A drone's frame is a box of two 1.5 mm aluminium sheets, floor and deck, 60 mm apart. This piece ties them together along the edges and beside the batteries.

Measured from the middle of its length and from its upright face:
- The floor has 3.1 mm fixing holes at ±25 mm, 7.5 mm in from the face.
- At the corners a landing leg's mount lies under the floor. Its M6 screw stands 45 mm from the middle, on one side or the other, and 8 mm in. The screw goes in from above, and its head is 10.5 mm across.
- At a corner there is 163 mm of length between an arm's spar and the next web.
- A hard landing puts about 5 kN up a leg, shared by two of these pieces.
- One design must serve every position. Mass matters.
- 560 a year.

Fourteen pieces per aircraft call for stock that needs only sawing and drilling. A 6063-T6 channel, 60 mm high with 15 mm flanges and a 1.5 mm wall, fills the gap and gives flat faces for bonding to both sheets. Two 3.1 mm holes in the lower flange take rivets that hold it while the adhesive cures.

I cut it 160 mm long, which leaves 3 mm in the tightest place. Three 30 mm holes at 50 mm pitch lighten the web. Beside a hole 30 mm of web remains, so half a leg's load gives 2,500 / (30 × 1.5) = 56 MPa in shear.

The lower flange has 6.6 mm holes at ±45 mm for the leg mount's screw. Above them the upper flange has 11 mm holes, so the screw's head passes through and clamps the lower flange. Holes on both sides let one piece fit every corner.

The model, in OpenSCAD:

```openscad
// Bulkhead, drawn lying on its upright face, which is z = 0; the lower flange is the one toward -y.

$fn = 96;
eps = 0.01;

CLEAR_M6 = 6.6;  // clearance hole, ISO 273 medium
FRAME_GAP = 60;
BULKHEAD_FLANGE = 15;
BULKHEAD_T = 1.5;
BULKHEAD_L = 160;
// from the middle and from the back: a leg hardpoint's screw clamps the lower flange, and goes in through the upper one
BULKHEAD_SCREW = [45, 8];
BULKHEAD_ACCESS = 11;
WEB_HOLE = 30;
WEB_PITCH = 50;
RIVET_HOLE = 3.1;
BULKHEAD_RIVET = 25;

// Upright round holes from z0 to z1.
module bore(points, d, z0, z1) {
    for (p = points)
        translate([p[0], p[1], z0 - eps])
            cylinder(d = d, h = z1 - z0 + 2 * eps);
}

// A channel along x with its back on z = 0 and its legs up; holes: [x, y, diameter] in the back.
module channel(width, legs, wall, length, holes) {
    difference() {
        translate([-length / 2, -width / 2, 0])
            cube([length, width, legs]);
        translate([-length / 2 - eps, -width / 2 + wall, wall])
            cube([length + 2 * eps, width - 2 * wall, legs]);
        for (h = holes)
            bore([[h[0], h[1]]], h[2], 0, wall);
    }
}

BULKHEAD_HOLES = [for (i = [-1:1]) [WEB_PITCH * i, 0, WEB_HOLE]];

// A channel between floor and deck, with two rivet holes in its lower flange.
module web(length, holes, rivet_x) {
    difference() {
        channel(FRAME_GAP, BULKHEAD_FLANGE, BULKHEAD_T, length, holes);
        for (s = [1, -1])
            translate([rivet_x * s, 0, BULKHEAD_FLANGE / 2])
                rotate([90, 0, 0])
                    cylinder(d = RIVET_HOLE, h = FRAME_GAP);
    }
}

module bulkhead() {
    along = BULKHEAD_SCREW[0];
    back = BULKHEAD_SCREW[1];
    difference() {
        web(BULKHEAD_L, BULKHEAD_HOLES, BULKHEAD_RIVET);
        for (s = [1, -1])
            translate([along * s, 0, back]) {
                rotate([90, 0, 0])
                    cylinder(d = CLEAR_M6, h = FRAME_GAP);
                rotate([-90, 0, 0])
                    cylinder(d = BULKHEAD_ACCESS, h = FRAME_GAP);
            }
    }
}

bulkhead();
```
